At the head of a stacker's mast, the right end of a fixed cross tie has to be held ahead of the right upright, whose front flange spans 262 to 315 mm from the middle. Measured ahead of that flange and up from the tie's underside, the tie's end face stands 286 out, 84 to 140 ahead and 0 to 40 high, a chain pulls it up with 10.7 kN 110 ahead, and a lift cylinder's clamp ring, 75 in diameter, sits 250 out, 41 ahead and 24 to 42 high. The moving mast comes down to 228 high, a side duct begins 340 out, the truck (1200 kg) is also hoisted here and at the left on shackle pins of up to 28 mm, and 300 right-hand pieces are needed a year.

The piece is a bracket in bending, so I stand a 10 mm S355 plate on edge, 229 high. At the upright it sees 10 700 x 110 / (10 x 229²/6) = 13 MPa, which keeps the chain's end still.

The tie's end is at 286 but the upright's back is at 315. One 17 degree bend takes the plate outward between them: its outer face meets the upright flush with the back, and the slanted part passes the clamp ring with almost 3 mm to spare. Laser cutting and one bend make it, and it is welded to upright and tie.

The top ends at 218, 10 below the lowered mast. For hoisting there is a 30 mm eye with 27 mm of plate above it. Half the truck is 5.9 kN, so the plate above the eye sees 5900 / (2 x 27 x 10) = 11 MPa of shear. The plate also has a 40 mm high window beside the cylinder, and a front edge that reaches further forward at the top.

The part in build123d (millimetres):

```python
"""Head bracket right. Carries the fixed tie; the eye is for hoisting the truck.

x runs outward from the truck's middle, z up. The upright's front flange lies at y = -171, and ahead of it is toward -y; the tie's underside lies at z = 1608.
"""

import math
from build123d import *

def tan(angle):
    return math.tan(math.radians(angle))


HALF_WIDTH = 365
RAIL_Y = -103
RAIL_DEPTH = 136
RAIL_FRONT = RAIL_Y - RAIL_DEPTH / 2
BRACKET_X = 286
BRACKET_T, BRACKET_KNEE, BRACKET_FLARE, BRACKET_Z = 10, -232, 17, (1597, 1826)
BRACKET_FRONT = [(-358, BRACKET_Z[1], 14), (-358, 1748, 14), (-320, 1737, 8), (-313, BRACKET_Z[0], 8)]
BRACKET_EYE, BRACKET_WINDOW = (-272, 1784, 30), (-243, -196, 1658, 1698)


def outline(points, plane=Plane.XY):
    """A polygon; a third number rounds that corner."""
    with BuildSketch() as shape:
        with BuildLine():
            Polyline(*[p[:2] for p in points], close=True)
        make_face()
        for x, y, radius in (p for p in points if len(p) == 3 and p[2]):
            fillet(shape.vertices().sort_by_distance((x, y, 0))[0], radius)
    face = shape.face()
    return plane * (face if face.normal_at().Z > 0 else -face)


def folded(path, thickness, radius):
    """Section of a bent strip: one face follows the path, the metal lies to its left. radius: inside the bends, unless a point gives its own."""
    points = [Vector(p[:2]) for p in path]
    ways = [(b - a).normalized() for a, b in zip(points, points[1:])]
    near, far = [], []
    for given, point, before, after in zip(path, points, [ways[0], *ways], [*ways, ways[-1]]):
        across = point + Vector(-(before + after).Y, (before + after).X) * (thickness / (1 + before.dot(after)))
        turn, r = before.cross(after).Z, given[2] if len(given) == 3 else radius
        radii = (0, 0) if abs(turn) < 1e-6 else (r + thickness, r) if turn > 0 else (r, r + thickness)
        near.append((point.X, point.Y, radii[0]))
        far.append((across.X, across.Y, radii[1]))
    return outline(near + far[::-1])


def drill(diameter, depth, places):
    """Holes that enter at each place and run against its z."""
    with Locations(*places):
        Cylinder(diameter / 2, depth, align=(Align.CENTER, Align.CENTER, Align.MAX), mode=Mode.SUBTRACT)


X, Y, Z = Vector(1, 0, 0), Vector(0, 1, 0), Vector(0, 0, 1)


def at(x, y, z, way=Z):
    """A place whose z points that way."""
    return Location(Plane((x, y, z), x_dir=Y if abs(way.X) > 0.999 else X - way * way.X, z_dir=way))


def flat(z):
    """For a piece sketched in (x, y): its underside lies at z."""
    return Pos(0, 0, z)


BRACKET_END = (BRACKET_X + (RAIL_FRONT - BRACKET_KNEE) * tan(BRACKET_FLARE), RAIL_FRONT)

front = BRACKET_FRONT[0][0]
with BuildPart() as bracket:
    extrude(flat(BRACKET_Z[0]) * folded([BRACKET_END, (BRACKET_X, BRACKET_KNEE), (BRACKET_X, front)], BRACKET_T, 15), BRACKET_Z[1] - BRACKET_Z[0])
    extrude(outline([*BRACKET_FRONT, (0, BRACKET_Z[0]), (0, BRACKET_Z[1])], Plane.YZ), HALF_WIDTH, mode=Mode.INTERSECT)
    drill(BRACKET_EYE[2], BRACKET_T, [at(BRACKET_X + BRACKET_T, *BRACKET_EYE[:2], X)])
    y0, y1, z0, z1 = BRACKET_WINDOW
    extrude(flat(z0) * outline([(BRACKET_X - 5, y0), (BRACKET_X + 35, y0), (BRACKET_X + 35, y1 - 40 * tan(BRACKET_FLARE) + 6), (BRACKET_X - 5, y1 + 6)]), z1 - z0, mode=Mode.SUBTRACT)

result = bracket.part
```
